Each track of a radio-controlled mower is driven by a sprocket on a gearmotor's shaft, and this part joins the two. The shaft is 25 mm in diameter and 55 long from its shoulder, with an M10 thread in its end and an 8 x 7 x 50 key that stands 3 mm proud. The sprocket is 12 mm thick, has a 45.3 mm centre hole and four 9 mm holes on a 68 mm circle, and its middle plane must lie 32 mm from the shaft's shoulder. It should come off outward for replacement while this part stays on the shaft. Torque is 57 N m in steady work, 100 at peak and 160 when the brake closes, in both directions and in wet soil; 1,200 a year.

A flanged hub in C45 suits the torque and the key. Pilot, flange and bore are turned in one chucking so that the sprocket runs true; then the hub is tapped, broached and zinc plated.

- **Flange:** 90 mm in diameter and 12 thick, with its outer face 26 mm from the shoulder, which puts the sprocket's middle at 32. Four M8 threads on the 68 mm circle take bolts from outside, so the sprocket comes off by itself.
- **Pilot:** 45 mm, for the sprocket's hole. It leaves 6.7 mm of wall over the keyway.
- **Length:** 56 mm, 1 mm more than the shaft, so that a washer under the end bolt clamps the hub and not the shaft.
- **Key:** it bears on 42 x 3 mm. At 160 N m the force is 12.8 kN, which gives 102 MPa; steady work gives 36.

The part in OpenSCAD (millimetres):

```openscad
// Sprocket hub.

$fn = 96;

eps = 0.01;

HUB_D = 45;
HUB_L = 56;
HUB_FLANGE_D = 90;
HUB_FLANGE_T = 12;
HUB_BOSS_L = 14;
HUB_PCD = 68;
HUB_FACE = HUB_BOSS_L + HUB_FLANGE_T;
DRIVE_SHAFT_D = 25;
DRIVE_KEY = 8;
DRIVE_KEYWAY_TO = 15.8;

module sprocket_hub_profile() {
    b = DRIVE_SHAFT_D / 2;
    r = HUB_D / 2;
    f = HUB_FLANGE_D / 2;
    top = HUB_FACE;
    polygon([
        [b + 0.5, 0], [r - 1, 0], [r, 1], [r, HUB_BOSS_L],
        [f - 1, HUB_BOSS_L], [f, HUB_BOSS_L + 1], [f, top - 1], [f - 1, top], [r, top],
        [r, HUB_L - 1], [r - 1, HUB_L], [b + 0.5, HUB_L], [b, HUB_L - 0.5], [b, 0.5]
    ]);
}

module hub() {
    difference() {
        rotate_extrude() sprocket_hub_profile();

        translate([0, -DRIVE_KEY / 2, -eps])
            cube([DRIVE_KEYWAY_TO, DRIVE_KEY, HUB_L + 2 * eps]);

        for (k = [0:3])
            rotate([0, 0, 45 + 90 * k])
                translate([HUB_PCD / 2, 0, -eps])
                    cylinder(d = 8, h = HUB_FACE + 2 * eps);  // M8
    }
}

hub();
```
